Two scissors hold a bin's book platform level while it sinks. Each has two crossing arms, and this part is the one nearer the bin's wall.

- Three axes in line: the crossing in the middle and an end pin 280 mm to each side.
- End pins: 8 mm shoulder screws with M6 threads, fixed to this arm and turning in their tracks.
- Crossing: an 8 mm pin fixed to the other arm. This arm turns on it in a plain bush, 10 mm outside, whose 1 mm flange lies between the arms.
- From the other arm's face to the track there are 7.5 mm.
- The end pins run 14 mm from floor and platform, which the arm must not touch.
- A lopsided heap of books puts 80 N across each end, held by the crossing.
- 400 needed yearly; dry rooms.

An arm that is loaded at both ends and held in the middle bends most at its middle hole. A flat bar 20 mm deep and 5 thick has, beside the 10 mm hole, a section modulus of 5 × (20³ - 10³) / (6 × 20) = 292 mm³. With 80 N at 280 mm that gives 77 MPa, well within mild steel S235.

The thickness also fits the gap: 1 mm of bush flange and 5 of steel leave 1.5 mm to the track. The ends are rounded at 10 mm about their pins, so they stay 4 mm off floor and platform at any angle.

The end holes are 6.2 mm. They pass the M6 thread but not the 8 mm shoulder, so a nut clamps the pin to the arm and all turning happens in the track.

The outline is cut by laser and powder coated. The bush's seat is finished to size, since a press fit needs a truer hole than a laser leaves.

The part in build123d (millimetres):

```python
"""Outer arm."""

from build123d import *

ARM_L = 560
ARM_W = 20
ARM_T = 5
ARM_HOLE = 6.2
ARM_BUSH_D = 10
TORQUE_TUBE_D = 25
TORQUE_TUBE_AT = 140
ARM_BOSS_R = 18
inner = False

with BuildPart() as arm:
    with BuildSketch():
        SlotCenterToCenter(ARM_L, ARM_W)
        if inner:
            with Locations((TORQUE_TUBE_AT, 0)):
                Circle(ARM_BOSS_R)
                Circle(TORQUE_TUBE_D / 2 + 0.1, mode=Mode.SUBTRACT)
        Circle((ARM_HOLE if inner else ARM_BUSH_D) / 2, mode=Mode.SUBTRACT)
        with GridLocations(ARM_L, 0, 2, 1):
            Circle(ARM_HOLE / 2, mode=Mode.SUBTRACT)
    extrude(amount=ARM_T / 2, both=True)

result = arm.part
```
